- Roof and sides of the passage that takes a fan's warm air (87 m³/h at most) to an instrument's rear, apart from the electronics.
- Datum (mm): x from the mid-plane, y rearward from the sample block's centre, z up from the bench.
- Deck plate above: underside z 143.5; M4 screws from above at x -34.5/65.5, y 195/345. Nuts up to 7.9 across protrude below it at (0, 137), (51, 195), (28.5, 243), (51.5, 243).
- Fan: 88 bore; x ±46, y 91 to 116, z 46 to 138, on the rear wall of the heat sink's duct (x ±79, rear face y 91), which closes this part's front end. This part comes down over the fan; chassis floor z 40. The fan's lead leaves rightward at y 123, z 43.
- Separate floor: underside z 90, behind y 143, with its front end turned down to z 41; M3 screws through both sides at y 170/385, z 99.
- Keep clear: power supply, behind y 145, top z 86; mains inlet, x below -56.
- Rear panel: y 411; air slots, 3,750 mm² in all, at x -43 to 74, z 93 to 141.
- 1,500 yearly.

The passage has to drop over the fan at one end and cross above the electronics at the other. It is an inverted channel of 1 mm galvanised steel, laser-cut and bent, and its separate floor closes it from below.

- Round the fan the sides reach down to z 41, 1 mm above the chassis floor. Behind y 143 they stop at z 90, which is 4 mm above the power supply.
- The left side stands at x -48: 1 mm of air to the fan inside, and 8 mm to the mains inlet outside. The right side can go out to x 79, where the fan's wall ends.
- With the 1 mm floor in place, the rear passage is 125 x 51.5 = 6,440 mm². The fan's opening has 6,080 mm², so the passage does not choke it. The rear panel's slots, with 3,750 mm², are narrower than both.
- Pressed-in nuts take the screws from above. Four 10 mm holes let the roof lie flat against the deck plate, round the nuts that protrude there.
- A notch in the right side lets out the fan's lead.
- The rear end stops 0.5 mm short of the panel.

The model, in CadQuery:

```python
"""Exhaust duct. It hangs under the deck plate, comes down over the fan, and leads the sink's air past supply and board to the rear panel."""

import cadquery as cq

SHEET = 2
DUCT_T = 1
M4_CLINCH = 5.4
FLOOR_Z = 38
FLOOR_TOP = FLOOR_Z + SHEET
BACK_Y = 411
PLATE_Z = 143.5
DUCT_HALF = 79
DUCT_Y = (-48, 91)
EXHAUST_X, EXHAUST_Y, EXHAUST_Z = (-48, DUCT_HALF), (DUCT_Y[1] + 0.5, 143, BACK_Y - 0.5), 90  # sides; front, step and mouth; floor
EXHAUST_SEAM = [(y, EXHAUST_Z + 9) for y in (170, 385)]
CHAIN_X = 40
CHAIN_Y = (237, 150)
LID_BACK = 130
PLATE_CLIP = (CHAIN_X + 11, 195)


def grid(dx, dy, nx=2, ny=2, at=(0, 0)):
    return [(at[0] + (i - (nx - 1) / 2) * dx, at[1] + (j - (ny - 1) / 2) * dy) for i in range(nx) for j in range(ny)]


EXHAUST_SCREWS = grid(100, 150, at=(sum(EXHAUST_X) / 2, 270))
CHAIN_FOOT = grid(23, 0, 2, 1, (CHAIN_X, CHAIN_Y[0] + 6))
LID_HOME = (0, LID_BACK + 7)

(left, right), (front, step, back), low = EXHAUST_X, EXHAUST_Y, FLOOR_TOP + 1

inside = (
    cq.Workplane("XY", origin=(left + DUCT_T, front, low))
    .box(right - left - 2 * DUCT_T, back - front, PLATE_Z - DUCT_T - low, centered=False)
    .edges("|Y and >Z")
    .fillet(DUCT_T)
)
below_floor = cq.Workplane("XY", origin=(left, step, low)).box(
    right - left, back - step, EXHAUST_Z - low, centered=False
)
lead_notch = cq.Workplane("XY", origin=(right, step - 20, low)).box(
    2 * DUCT_T, 8, 6, centered=(True, True, False)
)  # for the fan's lead

duct = (
    cq.Workplane("XY", origin=(left, front, low))
    .box(right - left, back - front, PLATE_Z - low, centered=False)
    .edges("|Y and >Z")
    .fillet(2 * DUCT_T)
    .cut(inside)
    .cut(below_floor)
    .cut(lead_notch)
)

top = cq.Workplane("XY", origin=(0, 0, PLATE_Z))
side = cq.Workplane("YZ", origin=(right, 0, 0))
duct = duct.copyWorkplane(top).pushPoints(EXHAUST_SCREWS).hole(M4_CLINCH)
duct = duct.copyWorkplane(top).pushPoints([LID_HOME, PLATE_CLIP, *CHAIN_FOOT]).hole(10)
duct = duct.copyWorkplane(side).pushPoints(EXHAUST_SEAM).hole(3.4)

result = duct
```
